- Four of these hold two plastic breaker poles together for life, against handling and the gas pressure of a short circuit.
- Datum: the outer face on the side where the fastener goes in.
- The stack is 35.2 mm thick. The hole is 2.9 mm wide, narrowing to 2.6 mm within each pole.
- Counterbores 4.6 mm wide: 2.6 mm deep at the datum face, 1.2 mm deep at the far face.
- Nothing may stand above either face.
- It goes in from the datum face and is closed from the far one, without cracking the plastic.
- Not to be reopened.
- Dry indoor air; 800,000 a year.

The poles are never reopened, so a rivet does the job with one piece. Brass C260 heads cold and flares without splitting.

The counterbores leave 35.2 - 2.6 - 1.2 = 31.4 mm to clamp. The shank is 2.5 mm, which passes the 2.6 mm narrow end. The head is 4 mm wide and 0.8 mm thick, and ends 1.8 mm below the face.

A solid tail would need a hard blow over plastic. I make it hollow instead, with a 1.7 mm bore, which leaves a 0.4 mm wall that rolls outward under a light force. Flared, it is 4 mm wide and 0.4 mm thick, and stays 0.8 mm below the far face.

The flare holds π/4 x (4² - 1.7²) x 0.4 = 4.12 mm³ of brass, and the tube's section is π/4 x (2.5² - 1.7²) = 2.64 mm², so the flare takes 1.56 mm of tube. The blank is therefore 31.4 + 1.56 = 33 mm long under the head, with a bore 1.5 + 1.56 = 3.1 mm deep. Once set, the bore is 1.9 mm deep, as the model shows it.

The model, in build123d:

```python
"""Rivet, drawn as set, with its tail flared.
Z = 0 is the joint between the two poles and Z points toward the head; the datum face lies at Z = 17.6."""

from build123d import *

POLE = 17.6
RIVET_D = 2.5
RIVET_HEAD = 4
SINK = 2.6
COVER_SINK = 1.2
RIVET_BORE = 1.7
RIVET_FLARE = 0.4
RIVET_TOP, RIVET_TAIL = POLE - SINK, COVER_SINK - POLE
RIVET_BODY = [(0, RIVET_TAIL + 1.5), (0, RIVET_TOP + 0.8), (RIVET_HEAD / 2, RIVET_TOP + 0.8), (RIVET_HEAD / 2, RIVET_TOP), (RIVET_D / 2, RIVET_TOP)]


def outline(points):
    """A face from corners (x, y) or (x, y, radius)."""
    with BuildSketch() as sketch:
        with BuildLine():
            Polyline(*[p[:2] for p in points], close=True)
        make_face()
        for x, y, radius in (p for p in points if len(p) == 3):
            fillet(sketch.vertices().sort_by_distance((x, y, 0))[0], radius)
    return sketch.face()


def revolved(profile):
    with BuildPart() as part:
        with BuildSketch(Plane.XZ):
            add(outline(profile))
        revolve(axis=Axis.Z)
    return part.part


end = RIVET_TAIL - RIVET_FLARE

result = revolved([*RIVET_BODY, (RIVET_D / 2, RIVET_TAIL), (RIVET_HEAD / 2, RIVET_TAIL), (RIVET_HEAD / 2, end),
                 (RIVET_BORE / 2, end), (RIVET_BORE / 2, RIVET_BODY[0][1])])
```
